Design the rear jaw of a bench vise. It turns at least 15 degrees each way on the body for tapered work, and lifts off for cleaning. Datum: the swivel axis and the body's flat seat; "behind" is away from the work.

- Body: 28 to 145 mm behind the axis, 84 to 94 mm wide. A hollow bearing of 55 mm radius goes 14 mm down from the seat; below it a rebate of 62.5 mm radius goes down to a moving slide, 28.7 mm below the seat. Beyond 125 mm radius the seat drops 6 mm.
- Taper pin, 106 mm behind the axis: 16 mm across at 20 mm above the seat, 3 degrees a side, head 24 mm.
- Hardened facing: 114 × 35 × 19 mm, gripping face on the axis, centred 42 mm above the seat. Its back has a groove 14.2 wide and 6.5 deep. Two M6 screws at ±38 mm reach 23.5 mm behind the gripping face.

Load: 10 kN backwards at the facing's centre. Filings, oil. 2,000 a year.

The thrust should go straight into the body, not through the pin. A round boss of 55 mm radius therefore fills the hollow bearing: 10 kN over about 84 × 14 mm is 9 MPa.

The load lies about 49 mm above the bearing's middle and tips the jaw back with 490 N·m. The tail, 145 mm long, presses on the body, and a lip of 61.5 mm radius hooks into the rebate. Over the 87 mm between them that is about 5.6 kN. The lip is 13.3 mm high, with 0.2 mm of play above.

The lip covers only the rear arc, so the jaw lifts out once it is turned 110 degrees or more. At 90 degrees one end of the lip is still caught under the body's front corner.

The jaw is cast iron, sand cast with its parting on the middle plane. Bearing, lip and seat are milled about the pivot in one set-up, which keeps them concentric. A tongue 14 mm wide and 6 high carries the facing's vertical load, with M6 threads 15 mm deep. The tail's top is milled flat, 20 mm above the seat, where the pin enters.

The part in FreeCAD (millimetres):

```python
"""Swivel jaw. The bearing lies against the body and takes the thrust; the play is at the step, and the pin only keeps the jaw square.

The swivel axis is at x = 0, with behind toward -x; z = 0 lies 68 mm below the body's flat seat.
"""

import math
import FreeCAD as App
import Part
from FreeCAD import Vector

DRAFT, STOCK, PLAY = 1.5, 2.5, 0.2
BODY_STEP = 19
REAR_HALF = 42
FRONT_HALF = 47
SEAT_Z = 68
TAIL_SEAT_Z = 62
SLIDE_H = 79
FLOOR_Z = -SLIDE_H / 2
PIVOT_X = 114
JAW_W, JAW_Z, FACING_H, FACING_T, TONGUE_H, TONGUE_T = 114, 110, 35, 19, 14, 6
JAW_TOP, JAW_LOW, CAST_FACE = JAW_Z + FACING_H / 2, JAW_Z - FACING_H / 2, FACING_T - TONGUE_T - STOCK
FIXING_Y = (-38, 38)
FIXING_DEPTH = 15
BEARING_R = 55
LIP_R = 61.5
TAIL_R = 125
LIP_LOW = 40.5
REBATE_TOP = 54
TAIL_END, TAIL_TOP, FLAT_END, JAW_FRONT = -145, 88, -88, -26
PIN_X, PIN_D = -106, 16
PIN_TAPER = 3
PIN_DRILL = 12
TAPER_L = (PIN_D - PIN_DRILL) / 2 / math.tan(math.radians(PIN_TAPER))


def box(x0, x1, half, z0, z1):
    """A block that lies evenly about the middle plane."""
    return Part.makeBox(x1 - x0, 2 * half, z1 - z0, Vector(x0, -half, z0))


def rounded(outline, z=0):
    """A closed wire at height z through corners (u, v), or (u, v, radius) where they are rounded."""
    points = [Vector(corner[0], corner[1], z) for corner in outline]
    bends = []
    for i, corner in enumerate(outline):
        radius = corner[2] if len(corner) == 3 else 0
        point = points[i]
        back = (points[i - 1] - point).normalize()
        ahead = (points[(i + 1) % len(points)] - point).normalize()
        half_angle = back.getAngle(ahead) / 2
        reach = radius / math.tan(half_angle)
        middle = point + (back + ahead).normalize() * (radius / math.sin(half_angle) - radius)
        bends.append((radius, point + back * reach, middle, point + ahead * reach))

    edges = []
    for i, (radius, start, middle, end) in enumerate(bends):
        if radius:
            edges.append(Part.Arc(start, middle, end).toShape())
        edges.append(Part.LineSegment(end, bends[(i + 1) % len(bends)][1]).toShape())
    return Part.Wire(edges)


def inset(outline, distance):
    """A counterclockwise outline, moved inward with its sharp corners kept sharp."""
    moved = []
    for i, (u, v, *radius) in enumerate(outline):
        previous, following = outline[i - 1], outline[(i + 1) % len(outline)]
        before = Vector(u - previous[0], v - previous[1], 0).normalize()
        after = Vector(following[0] - u, following[1] - v, 0).normalize()
        turn = before.cross(after).z
        shift = (after - before) * (distance / turn)
        moved.append((u + shift.x, v + shift.y, *[r - math.copysign(distance, turn) for r in radius]))
    return moved


def mirrored(side, z):
    """The same, from the corners on one side of the u axis."""
    return rounded([*side, *[(u, -v, *radius) for u, v, *radius in side[::-1] if v]], z)


def turned(outline):
    """An outline of (radius, z), revolved about z."""
    points = [Vector(r, 0, z) for r, z in outline]
    return Part.Face(Part.makePolygon([*points, points[0]])).revolve(Vector(0, 0, 0), Vector(0, 0, 1), 360)


def drafted(outline, half, angle=DRAFT):
    """A side outline of (x, z), drawn with draft from the parting plane toward -y."""
    narrowed = inset(outline, half * math.tan(math.radians(angle)))
    solid = Part.makeLoft([rounded(outline), rounded(narrowed, half)], True, True)
    return solid.rotated(Vector(0, 0, 0), Vector(1, 0, 0), 90)


def both_sides(shape):
    """A shape on one side of the parting plane, joined with its mirror image."""
    return shape.fuse(shape.mirror(Vector(0, 0, 0), Vector(0, 1, 0))).removeSplitter()


def blended(first, second, radius):
    """Two shapes on the same side of the parting plane, joined with a fillet."""
    joined = first.fuse(second).removeSplitter()

    def joint(edge):
        middle = edge.valueAt((edge.FirstParameter + edge.LastParameter) / 2)
        point = Part.Vertex(middle)
        return middle.y < -0.1 and all(shape.distToShape(point)[0] < 1e-3 for shape in (first, second))

    return joined.makeFillet(radius, [edge for edge in joined.Edges if joint(edge)])


def pin_hole():
    """One taper through swivel jaw and body, open below to the way of the slide so that chips fall through."""
    low = -FLOOR_Z - 5 - TAIL_TOP
    outline = [(0, low), (PIN_DRILL / 2, low), (PIN_DRILL / 2, -TAPER_L), (PIN_D / 2, 0), (0, 0)]
    return turned(outline).translated(Vector(PIN_X, 0, TAIL_TOP))


def facing_seat():
    """What is cut from the jaw for its facing: a rebate on each side of the tongue, a flush top, and two tapped holes."""
    crest = TONGUE_T - FACING_T
    fixings = [
        Part.makeCylinder(radius, depth, Vector(crest, y, JAW_Z), Vector(-1, 0, 0))
        for y in FIXING_Y
        for radius, depth in ((3, FIXING_DEPTH), (2.5, FIXING_DEPTH + 3))
    ]
    return (
        box(-FACING_T, 0, JAW_W, JAW_LOW - 2, JAW_TOP + 2)
        .fuse(box(-JAW_W, JAW_W, JAW_W, JAW_TOP, JAW_TOP + STOCK))
        .cut(box(-JAW_W, crest, JAW_W, JAW_Z - TONGUE_H / 2, JAW_Z + TONGUE_H / 2))
        .multiFuse(fixings)
        .removeSplitter()
    )


def swivel_jaw_casting():
    tail, seat, lip = TAIL_SEAT_Z - 4, SEAT_Z - 4, -LIP_R - 4
    # The neck has a sharp corner under the tail
    neck = drafted([(TAIL_END, tail), (10 - TAIL_R, tail), (18 - TAIL_R, seat),
                    (lip, seat, 3), (lip, LIP_LOW - 5), (JAW_FRONT, LIP_LOW - 5),
                    (JAW_FRONT, 120), (-40, 120, 12), (-85, 86, 14), (FLAT_END - 9, TAIL_TOP + STOCK, 12),
                    (TAIL_END, TAIL_TOP + STOCK, 7)], REAR_HALF)
    side = min(neck.Faces, key=lambda face: face.CenterOfMass.y)
    neck = neck.makeFillet(5.5, side.Edges)
    head = drafted([(-CAST_FACE, JAW_LOW), (-CAST_FACE, 123), (-42, 123, 15), (-42, JAW_LOW, 14)], JAW_W / 2, angle=1.2)
    crown = drafted([(-CAST_FACE, JAW_Z), (-CAST_FACE, JAW_TOP + 1.5), (-22, JAW_TOP + 1.5, 20), (-32, 124.5), (-32, JAW_Z)], JAW_W / 2, angle=1.2)

    # flares out to the body's wider front
    sections = [
        mirrored([(BODY_STEP - PIVOT_X - 9, half - 10), (BODY_STEP - PIVOT_X + 1, half, 6), (JAW_FRONT - 2, half, 3)], z)
        for z, half in ((seat - 2, FRONT_HALF), (SEAT_Z + 2, FRONT_HALF - 0.5), (SEAT_Z + 9, REAR_HALF + 1), (SEAT_Z + 17, REAR_HALF - 2))
    ]
    # One side of the skirt, from within the neck outward, with draft underneath
    inner, outer = REAR_HALF / 2, FRONT_HALF + 1
    rise = math.tan(math.radians(DRAFT))
    corners = [Vector(TAIL_END, -inner, seat + 0.5 + inner * rise), Vector(TAIL_END, -outer, seat + 0.5 + outer * rise),
               Vector(TAIL_END, -outer, JAW_LOW), Vector(TAIL_END, -inner, JAW_LOW)]
    limits = Part.Face(Part.makePolygon([*corners, corners[0]])).extrude(Vector(-TAIL_END, 0, 0))
    skirt = Part.makeLoft(sections, True, False, False, 8).common(limits)

    return both_sides(blended(neck, head, 6).fuse(crown).fuse(skirt))


step, lip = TAIL_R + PLAY, REBATE_TOP - PLAY
# Underside, about the pivot: tail, step, seat, bearing and lip
underside = turned([(0, 0), (2 * TAIL_R, 0), (2 * TAIL_R, TAIL_SEAT_Z), (step, TAIL_SEAT_Z), (step, SEAT_Z), (BEARING_R, SEAT_Z),
                    (BEARING_R, lip), (LIP_R, lip), (LIP_R, LIP_LOW), (0, LIP_LOW)])

result = (
    swivel_jaw_casting()
    .cut(underside)
    .cut(box(TAIL_END, FLAT_END, JAW_W, TAIL_TOP, JAW_TOP))
    .cut(facing_seat())
    .cut(pin_hole())
    .removeSplitter()
)
Part.show(result)
```
